- Carries two folding blades on a drone's motor; 12,000 a year.
- Datum: the motor's top face and shaft axis.
- Motor: 12 mm spigot, 3 mm high, and four M3 threads on a 31 mm circle.
- Blades: each pivots 40 mm from the shaft. The root is 8 mm thick, rounded to 14 mm radius, with a 12 mm bushed eye. The bush's ends are chamfered 0.3 mm. A washer below and one above, each 0.5 mm thick with a 13.7 mm bore, and a spring on top bring the stack to 10.2 mm.
- Above the stacks a flat plate is held by an M5 screw on each pivot axis.
- A blade may fold about 112° either way and must then be stopped.
- At 4,000 rpm each blade pulls outward with 3.8 kN at mid-thickness; hovering at 2,300 rpm, a third of that.
- Spray and grit.

The pull decides the metal. It acts 7 mm above the middle of a 5 mm base, so the 28 mm wide neck beside each pivot sees 27 N m on 117 mm³, plus the direct tension: about 255 MPa if the top plate takes nothing. Die-casting alloy yields near 160 MPa. 7075-T6 yields around 500, so I mill the hub from bar and accept the machine time.

The pivots are posts in one piece with the base, 11.94 mm across and 10.2 mm high, threaded M5. A 1 mm fillet at each foot eases the stress there.

Between them stands a ring 46 mm across with a 3.5 mm wall. Straight blades clear it by 3 mm, and folded ones come to rest against it. It also stiffens the base. The four motor screws sit inside it, in a 39 mm recess, and a 12 mm hole centres the hub on the motor. Anodising guards against corrosion.

The model, in CadQuery:

```python
"""Prop hub. Its posts are the blades' pivots; the ring between them is their folding stop."""

import cadquery as cq

HUB_PCD = 31
HUB_T = 5
HUB_BOSS = 46
HUB_END = 14
PIVOT = 40
POST_D = 12
POST_H = 10.2
POST_FILLET = 1
POST_BORE = 5

HUB_SPOTS = (HUB_PCD / 2, 45, 360, 4)
HUB_RECESS, HUB_PILOT = 39, 12
PIVOTS = [(PIVOT, 0), (-PIVOT, 0)]

plate = (
    cq.Workplane("XY")
    .slot2D(2 * PIVOT + 2 * HUB_END, 2 * HUB_END)
    .extrude(HUB_T)
    .union(cq.Workplane("XY").circle(HUB_BOSS / 2).extrude(HUB_T))
    .edges("|Z")
    .filter(lambda e: 1 < abs(e.Center().x) < HUB_BOSS / 2 - 1)
    .fillet(12)
)

ring = (
    cq.Workplane("XY", origin=(0, 0, HUB_T))
    .circle(HUB_BOSS / 2)
    .circle(HUB_RECESS / 2)
    .extrude(POST_H)
)
posts = cq.Workplane("XY").pushPoints(PIVOTS).circle(POST_D / 2 - 0.03).extrude(HUB_T + POST_H)

hub = (
    plate.union(ring)
    .union(posts)
    .edges("%CIRCLE")
    .filter(lambda e: abs(e.Center().z - HUB_T) < 0.1 and e.radius() < POST_D / 2)
    .fillet(POST_FILLET)
)

hub = (
    hub.faces(">Z")
    .workplane(origin=(0, 0, 0))
    .tag("top")
    .hole(HUB_PILOT)
    .workplaneFromTagged("top")
    .pushPoints(PIVOTS)
    .hole(POST_BORE)
    .workplaneFromTagged("top")
    .polarArray(*HUB_SPOTS)
    .hole(3.4)  # the motor's 4 x M3 on a 31 mm circle
)

result = hub
```
